Four drone arms meet under this upper deck, which locks their roots in line and carries the flight controller. A maker of drone kits needs 50,000 a year for outdoor use.

Measured from the deck's centre, with arms at 45, 135, 225 and 315 degrees, it must suit:

- four M2.5 threads per arm, 4 mm deep: two 36 mm out and 8.2 mm to each side, two 55.8 mm out and 11.4 mm to each side; the screws are 6 mm long under the head and must use the full thread;
- a step across each arm, 62.4 mm out at the seat, that should centre the deck;
- an oval opening in each root, 18.5 mm long and 12 mm wide, centred 47.7 mm out, through which a plug of 8 x 3 mm rises;
- controllers with M3 holes on a 45 mm square, sides parallel to the arms, or on a 50 mm circle, in line with the arms;
- straps 25 mm wide, both ways.

Each arm pushes inward with up to 74 N.

Sixteen screws, a controller and straps share one small deck, so the openings decide its shape. I take 1.6 mm FR4 board, drilled and routed: it insulates, needs no forming tool, and lets a 6 mm screw pass right through a 4 mm thread.

The cut corners lie 62.2 mm out, 0.2 mm short of the arms' steps. That equals the play of an M2.5 screw in its 2.9 mm hole, so the steps centre the plate and every screw still starts. The sides are hollowed to 48.2 mm from the centre, where no arm needs support.

Eight slots, 28.4 mm long, take the straps in two rows each way. The 45 mm square puts its M3 holes 31.8 mm out, between the rows, with about 3 mm of board on either side. Four more holes serve the 50 mm circle.

A 22 x 9 mm window over each root passes the plug and leaves 2.9 mm of board to the nearest screw hole. The centre has a 28.4 mm opening.

CAD program (build123d, mm):

```python
"""Top plate."""

import math
from build123d import *

RED_ANGLES = (45, 315)
BLACK_ANGLES = (135, 225)
ARM_ANGLES = RED_ANGLES + BLACK_ANGLES
PLATE_THICKNESS = 1.6
INNER_SCREW = (36, 8.2)
OUTER_SCREW = (55.8, 11.4)
PLATE_HOLE_D = 2.9
TOP_REACH, TOP_CORNER_HALF_WIDTH, TOP_CORNER_RADIUS = 62.2, 15.6, 3.5
TOP_WAIST = 48.2
TOP_OPENING_D = 28.4
TOP_SLOT_LENGTH = 28.4
TOP_SLOTS = ((22.7, 9.3), (39.2, 5.2))  # from the centre, width
TOP_WINDOW_RADIUS, TOP_WINDOW_LENGTH, TOP_WINDOW_WIDTH = 45.8, 22, 9
MOUNT_HOLE_D, MOUNT_SQUARE, MOUNT_CIRCLE = 3.2, 45, 50  # M3 flight controller on a 45 mm square, its sides along the arms


def both_sides(*points):
    return [(x, side * y) for x, y in points for side in (1, -1)]


def round_the_frame(*points):
    """The places, on both sides of every arm, of points given on one side of one arm."""
    return [Rot(0, 0, angle) * Pos(point) for angle in ARM_ANGLES for point in both_sides(*points)]


TOP_SCREWS = round_the_frame(INNER_SCREW, OUTER_SCREW)
MOUNT_HOLES = [*PolarLocations(MOUNT_SQUARE / math.sqrt(2), 4), *PolarLocations(MOUNT_CIRCLE / 2, 4, 45)]


def top_outline():
    """Four hollow sides between four cut corners."""
    tip = Vector(TOP_REACH, -TOP_CORNER_HALF_WIDTH).rotate(Axis.Z, 45)
    with BuildSketch() as outline:
        with BuildLine():
            for quarter in range(4):
                a, b, c, d = (Vector(p).rotate(Axis.Z, 90 * quarter) for p in ((tip.X, -tip.Y), (TOP_WAIST, 0), (tip.X, tip.Y), (tip.Y, tip.X)))
                ThreePointArc(a, b, c)
                Line(c, d)
        make_face()
        offset(amount=-TOP_CORNER_RADIUS, kind=Kind.INTERSECTION)
        offset(amount=TOP_CORNER_RADIUS)
    return outline.sketch


def top_slots():
    """Eight strap slots, and a window over each arm's root."""
    with BuildSketch() as slots:
        for radius, width in TOP_SLOTS:
            with PolarLocations(radius, 4):
                SlotOverall(TOP_SLOT_LENGTH, width, rotation=90)
        with PolarLocations(TOP_WINDOW_RADIUS, 4, 45):
            SlotOverall(TOP_WINDOW_LENGTH, TOP_WINDOW_WIDTH)
    return slots.sketch


with BuildPart() as plate:
    extrude(top_outline(), PLATE_THICKNESS)
    extrude(top_slots(), PLATE_THICKNESS, mode=Mode.SUBTRACT)
    Hole(TOP_OPENING_D / 2)
    with Locations(*TOP_SCREWS):
        Hole(PLATE_HOLE_D / 2)
    with Locations(*MOUNT_HOLES):
        Hole(MOUNT_HOLE_D / 2)

result = plate.part
```
